Datum: pan axis; z 0 on the inside floor; mm.
- Floor of a sealed outdoor camera head that turns on a fixed upright shaft.
- Shaft bearings: two of 25 x 42 x 9 with a 5.5 spacer between, the lower one's underside at z -10.5.
- Below them a seal cap, 67.9 diameter and 2.5 thick, with six M3 screws on a 58 circle.
- Housing walls: x -105 to 61, y ±70, on a foam gasket squeezed to 1. M4 screws at x -97 and 53, y ±62, where the walls have seats of 7 diameter, 2 deep.
- Two worm blocks, each with three M4 screws and a 3 mm dowel: screws (-39, -54), (-39, -22), (38, -38), dowel (-33, -28); screws (-39, 27), (-39, 59), (38, 43), dowel (-33, 53).
- M3 posts at (-95, ±44), (-47, -9), (-47, 13), (36, ±6).
- Load: 200 N sideways at z 115.
- IP54; 100 yearly.

Gears, bearings and walls all take their place from this piece, so it is milled from one block of 6061-T6: the inside first, then the underside in soft jaws.

The sideways load acts 121 mm above the lower bearing, and the bearings are 14.5 mm apart. The upper one therefore pushes with 200 × 121 / 14.5 = 1.7 kN. It sits in a boss of 49 mm diameter that rises 15 mm from the floor. Both bearings share one bore, cut from below in one go, so they line up. A 2 mm lip at the top stops them.

The plate is 13 mm thick so that every thread can end blind. Above the seal cap's screws 3 mm of metal remains, and no water gets in along a thread.

Around each corner screw stands a 6.9 mm spigot, 3 mm high. It bottoms in the wall's 2 mm seat, which locates the housing and sets the gasket's 1 mm gap metal to metal. Powder coat covers the outside; the seats are masked.

The model, in CadQuery:

```python
"""Head base. z 0 lies 60 mm above the inside floor: the brief's heights are 60 more than z here."""

from math import cos, radians, sin
import cadquery as cq

SIDES = (-1, 1)  # right, left
PITCH = {3: 0.5, 4: 0.7, 5: 0.8, 6: 1, 8: 1.25}  # ISO 261 coarse threads
CLEAR = {3: 3.4, 4: 4.5, 5: 5.5, 6: 6.6, 8: 9}  # ISO 273 medium clearance holes
THREAD_DEPTH = {"pan cap": 6.5, "worm block": 8, "post": 6}  # blind threads
SEAT_PRESS = 0.02  # housing seats of ball bearings, N7
PAN_PASS = 38
PAN_CAP_SEAT = 68
BASE_SINK = (8, 4)
HEAD_X = (-105, 61)
HEAD_HALF = 70
HEAD_R = 4
HEAD_PORT = 8
BASE_Z = -73
FLOOR_Z = -60
BASE_CHAMFER = 10
HEAD_PORTS = [(x, s * (HEAD_HALF - HEAD_PORT)) for x in (HEAD_X[0] + HEAD_PORT, HEAD_X[1] - HEAD_PORT) for s in SIDES]
EDGE = 0.5  # lead-in chamfers
BOSS_D, BOSS_Z, PAN_BEARINGS, HEAD_BEARING = 49, -45, (-70.5, -56), (25, 42, 9)  # 6905
PAN_CAP_PCD = 58
MODULE = 1
TEETH = 60
WORM_PD = 16
CENTRES = (MODULE * TEETH + WORM_PD) / 2
TILT_WORM_Y = 43
BLOCK_SCREWS = [(-39, -16), (-39, 16), (38, 0)]
BLOCK_PIVOT = (-33, 10)
BLOCK_DOWEL = (3, 10)
DOWEL_HOLE = 7.5
READER_X = 36
READER_HOLES = (-6, 6)
PILOT_D, PILOT_PLAY, PILOT_SEAT = 7, 0.1, 2  # spigots round the screws: they locate the housing, and bottom in its seats when the gasket is squeezed
HEAD_GAP = 1
BASE_PILOT_H = PILOT_SEAT + HEAD_GAP
HEAD_BOARD_X = -70.5
HEAD_BOARD_HOLES = [(-24.5, -44), (-24.5, 44), (23.5, -9), (23.5, 13)]


def level(z, way=1):
    """A workplane at height z, facing up or down; holes run in against way."""
    return cq.Workplane(cq.Plane(origin=(0, 0, z), xDir=(1, 0, 0), normal=(0, 0, way)))


def round_about(diameter, count, first=0):
    return [(diameter / 2 * cos(radians(first + 360 * k / count)), diameter / 2 * sin(radians(first + 360 * k / count))) for k in range(count)]


def holes(body, plane, spots, d, depth=None):
    return body.copyWorkplane(plane).pushPoints(spots).hole(d, depth)


def blind_threads(body, plane, spots, d, depth):
    body = holes(body, plane, spots, d, depth)
    return holes(body, plane, spots, round(d - PITCH[d] + 0.001, 1), depth + 2 * PITCH[d])


def head_block():
    return level(BASE_Z).center(sum(HEAD_X) / 2, 0).box(HEAD_X[1] - HEAD_X[0], 2 * HEAD_HALF, FLOOR_Z - BASE_Z, centered=(True, True, False))


def under_worm_blocks(spots):
    return [(x, y + k) for k in (-CENTRES, TILT_WORM_Y) for x, y in spots]


def head_posts():
    return [(HEAD_BOARD_X + x, y) for x, y in HEAD_BOARD_HOLES]


floor = level(FLOOR_Z)

# The head's four sides lean in at 45 degrees and meet in mitres below the rounded corners
base = head_block().edges("|Z").fillet(HEAD_R)
base = base.intersect(head_block().faces("<Z").edges().chamfer(BASE_CHAMFER))
base = base.union(floor.circle(BOSS_D / 2).extrude(BOSS_Z - FLOOR_Z))

# Pan bore: cap seat and bearing seat, each with a lead-in, then the passage
cap_r = PAN_CAP_SEAT / 2
seat_r = (HEAD_BEARING[1] - SEAT_PRESS) / 2
seat_top = PAN_BEARINGS[1] + HEAD_BEARING[2]
pan_bore = (
    cq.Workplane("XZ")
    .polyline([
        (0, BASE_Z),
        (cap_r + EDGE, BASE_Z),
        (cap_r, BASE_Z + EDGE),
        (cap_r, PAN_BEARINGS[0]),
        (seat_r + EDGE, PAN_BEARINGS[0]),
        (seat_r, PAN_BEARINGS[0] + EDGE),
        (seat_r, seat_top),
        (PAN_PASS / 2, seat_top),
        (PAN_PASS / 2, BOSS_Z),
        (0, BOSS_Z),
    ])
    .close()
    .revolve(360, (0, 0, 0), (0, 1, 0))
)
base = base.cut(pan_bore)

base = blind_threads(base, level(PAN_BEARINGS[0], -1), round_about(PAN_CAP_PCD, 6, 30), 3, THREAD_DEPTH["pan cap"])
base = blind_threads(base, floor, under_worm_blocks(BLOCK_SCREWS), 4, THREAD_DEPTH["worm block"])
base = holes(base, floor, under_worm_blocks([BLOCK_PIVOT]), BLOCK_DOWEL[0], DOWEL_HOLE)
base = blind_threads(base, floor, head_posts() + [(READER_X, y) for y in READER_HOLES], 3, THREAD_DEPTH["post"])

# Pilots and their screw holes
base = base.union(level(FLOOR_Z).pushPoints(HEAD_PORTS).circle((PILOT_D - PILOT_PLAY) / 2).extrude(BASE_PILOT_H))
base = holes(base, level(FLOOR_Z + BASE_PILOT_H), HEAD_PORTS, CLEAR[4], 20)
base = holes(base, level(FLOOR_Z - BASE_SINK[1]), HEAD_PORTS, BASE_SINK[0], 20)

result = base
```
